This is the top sheet of a floor-standing laboratory cabinet, 200 a year, wiped daily and splashed with solvent. Positions are from the middle of its front edge, x right, y rearward. A vessel whose bosses reach 96 mm from its axis is lowered through it at (165, 180) and hangs from a plate 274 wide that runs from y 20 to 350. Three wax tanks, together 240 wide about x -151 and reaching with their fittings from y 80.5 to 333, are lowered through it. Mains leads pass at (-232, 556) and signal leads, kept apart, at (180, 470). The vessel's plate is held by M5 screws at x 90 and 250, into the frame at y 32 and into nuts in the sheet at y 338. The two clamps of the vessel's lid turn on M12 posts at (57, 65) and (273, 65); three M8 sensors, under the lid and the clamps' dogs, pass with their nuts, 15 over the corners, at (234.3, 91.4), (73.7, 83.6) and (256.3, 83.6). The tanks' top is held by four M4 studs through the sheet at x -261 and -41, and the lagged liner round the tanks hangs from four M4 studs in the sheet at x -191 and -111, all at y 57.5 and 354.5; an 8 mm fume pipe passes at (-70, 57.5). The side panels locate on six M5 studs at x ±301, y 112.75, 332.75 and 552.75. A console is screwed to M4 nuts at x ±300, y 500 and 610, M5 screws hold the rear edge to the frame at x ±90 and ±250, and an M4 earth stud stands at (-265, 610). Frame tubes support it at y 32, 378 and 633; it shares about 50 kg with them. The side panels stand 625 apart over their outsides and end 16 below its top face. The rear cover stands under the rear edge, at y 648.5 to 650, its top 2 mm below the deck's top face.

The frame takes most of the weight, so 1.5 mm DC01 is enough, laser cut, folded and powder coated against splashes. The sheet is 625 x 650. Front and sides turn down by 15 mm, which stiffens the edges and ends 1 mm above the side panels. The side rims run 2.75 mm further forward than their bends, to 0.25 mm from the front rim; if they ended with the bends, they would stop 3 mm short of it, and solvent could run into the cabinet at both front corners. Both corners are welded shut over a copper backing, with weld metal also filling the notch between the bends, 4.5 mm square from above, and ground smooth ahead of coating. The rear edge stays flat, because a rim there would run into the cover that stands 0.5 mm under the sheet. A 204 mm hole passes the vessel with 6 mm all round and is still covered by its plate. It leaves 2 mm of sheet beside the lid sensor's 17 mm hole; a 206 mm hole would leave only 1 mm, less than the sheet's thickness, and the laser might burn that away. The tanks get a 252 x 260 opening: 6 mm at each side, 4.5 in front and 3 behind. Two separate round-ended slots, 18 x 110 and 172 x 26, keep mains and signal leads apart. All holes are cut in the flat, in one set-up, so the positions of vessel, tanks and screws agree.

The part in CadQuery (millimetres):

```python
"""Deck. About the middle of its front edge, top face at z = 0."""

import cadquery as cq
from math import cos, radians, sin

SIDES = (-1, 1)

M4_D, M4_CLEAR = 4, 4.5
M5_D, M5_CLEAR = 5, 5.5
M12_CLEAR = 13.5
CLINCH_HOLE = {4: 5.4, 5: 6.4}
WIDTH, DEPTH = 625, 650
HALF = WIDTH / 2
RIM = 15
SHEET, DECK_BEND = 1.5, 3
FOLD = SHEET + DECK_BEND  # outside radius of the bends
SKIN_Y = DEPTH - SHEET  # the rear covers lie on this plane
TUBE_W = 30
TUBE_H = 20
POST_X = HALF - SHEET - TUBE_H / 2
FRONT_Y = 32
REAR_Y = SKIN_Y - TUBE_W / 2
SIDE_Y = (FRONT_Y + REAR_Y) / 2
RAIL_NEAR = 90
RAIL_FAR = 250
RAIL_X = (-RAIL_FAR, -RAIL_NEAR, RAIL_NEAR, RAIL_FAR)
PANEL_SCREW_Y = (-220, 0, 220)
CONSOLE_FOOT = [(side * 300, y) for side in SIDES for y in (500, 610)]
DECK_EARTH = (-265, 610)
MAINS_SLOT, SIGNAL_SLOT = (-232, 556, 110, 18), (180, 470, 172, 26)  # centre, length, width
OVEN_X = -151
LINER_W = 268
LINER_L = 276
LINER_Y = 206
WOOL = 8
OVEN_STUDS, LINER_STUDS = ([(OVEN_X + x * reach, LINER_Y + y * 148.5) for x in SIDES for y in SIDES] for reach in (110, 40))  # the liner hangs on its own, so the tanks lift out alone
OPENING = (LINER_W - 2 * WOOL, LINER_L - 2 * WOOL)
OVEN_VENT = (-70, OVEN_STUDS[0][1])
VENT_PIPE_D = 8
RETORT_X, RETORT_Y = 165, 180
PLATE_SCREWS = [(x, y) for x in (RAIL_NEAR, RAIL_FAR) for y in (FRONT_Y, 338)]
LID_D = 200
LUG_ANGLE = 38
LUG_L = 25
CLAMP_X, CLAMP_Y, CLAMP_ANGLE = 108, 65, 34  # x from the retort's axis, y from the cabinet's front; the levers point this far behind the line of the posts
DOG_SENSOR_R, DOG_SENSOR_ANGLE = 25, 14  # under the shut dog's rear edge, which leaves it in the first 7 degrees


def polar(r, angle, centre=(0, 0)):
    return centre[0] + r * cos(radians(angle)), centre[1] + r * sin(radians(angle))


CLAMPS = {side: (RETORT_X + side * CLAMP_X, CLAMP_Y, 90 + side * (90 - CLAMP_ANGLE)) for side in SIDES}  # post and the way its dog points
LID_SENSOR_AT = polar((LID_D + LUG_L) / 2, LUG_ANGLE - 90, (RETORT_X, RETORT_Y))
DOG_SENSORS = [polar(DOG_SENSOR_R, angle - side * DOG_SENSOR_ANGLE, (x, y)) for side, (x, y, angle) in CLAMPS.items()]
SENSORS = [LID_SENSOR_AT, *DOG_SENSORS]

PANEL_STUDS = [(side * POST_X, SIDE_Y + y) for side in SIDES for y in PANEL_SCREW_Y]

# The flat with its two side rims
deck = (
    cq.Workplane("XZ", origin=(0, FOLD, 0))
    .moveTo(-HALF, -RIM)
    .lineTo(-HALF, -FOLD)
    .tangentArcPoint((-HALF + FOLD, 0), relative=False)
    .lineTo(HALF - FOLD, 0)
    .tangentArcPoint((HALF, -FOLD), relative=False)
    .lineTo(HALF, -RIM)
    .lineTo(HALF - SHEET, -RIM)
    .lineTo(HALF - SHEET, -FOLD)
    .tangentArcPoint((HALF - FOLD, -SHEET), relative=False)
    .lineTo(-HALF + FOLD, -SHEET)
    .tangentArcPoint((-HALF + SHEET, -FOLD), relative=False)
    .lineTo(-HALF + SHEET, -RIM)
    .close()
    .extrude(-(DEPTH - FOLD))
)

# The front rim, its straight part wider than its bend
front_rim = (
    cq.Workplane("YZ")
    .moveTo(0, -RIM)
    .lineTo(0, -FOLD)
    .tangentArcPoint((FOLD, 0), relative=False)
    .lineTo(2 * FOLD, 0)
    .lineTo(2 * FOLD, -SHEET)
    .lineTo(FOLD, -SHEET)
    .tangentArcPoint((SHEET, -FOLD), relative=False)
    .lineTo(SHEET, -RIM)
    .close()
    .extrude(HALF - FOLD, both=True)
)
front_lip = cq.Workplane(origin=(0, 0, -RIM)).box(
    2 * (HALF - SHEET - 0.25), SHEET, RIM - FOLD, centered=(True, False, False)
)

# The side rims run on to 0.25 mm from the front rim; both corners are then welded shut and ground smooth
rim_ends = [(side * (HALF - SHEET / 2), SHEET + (DECK_BEND + 0.25) / 2) for side in SIDES]
side_lips = (
    cq.Workplane(origin=(0, 0, -RIM))
    .pushPoints(rim_ends)
    .rect(SHEET, DECK_BEND - 0.25)
    .extrude(RIM - FOLD)
)
deck = deck.union(front_rim).union(front_lip).union(side_lips)

oven_opening = (
    cq.Workplane(origin=(OVEN_X, LINER_Y, 0))
    .rect(*OPENING)
    .extrude(SHEET, both=True)
    .edges("|Z")
    .fillet(5)
)
deck = (
    deck.cut(oven_opening)
    .faces(">Z")
    .workplane(origin=(0, 0, 0))
    .pushPoints([OVEN_VENT])
    .hole(VENT_PIPE_D + 1)
    .pushPoints([(RETORT_X, RETORT_Y)])
    .hole(204)  # leaves 2 mm of sheet beside the lid sensor's hole
    .pushPoints([clamp[:2] for clamp in CLAMPS.values()])
    .hole(M12_CLEAR)
    .pushPoints(SENSORS)
    .hole(17)
    .pushPoints(OVEN_STUDS)
    .hole(M4_CLEAR)
    .pushPoints(PANEL_STUDS)
    .hole(M5_D)
    .pushPoints([DECK_EARTH, *LINER_STUDS])
    .hole(M4_D)
    .pushPoints([(x, REAR_Y) for x in RAIL_X] + [spot for spot in PLATE_SCREWS if spot[1] == FRONT_Y])
    .hole(M5_CLEAR)
    .pushPoints([spot for spot in PLATE_SCREWS if spot[1] != FRONT_Y])
    .hole(CLINCH_HOLE[5])
    .pushPoints(CONSOLE_FOOT)
    .hole(CLINCH_HOLE[4])
    .pushPoints([MAINS_SLOT[:2]])
    .slot2D(*MAINS_SLOT[2:], 90)
    .cutBlind(-SHEET)
    .pushPoints([SIGNAL_SLOT[:2]])
    .slot2D(*SIGNAL_SLOT[2:])
    .cutBlind(-SHEET)
)

result = deck
```
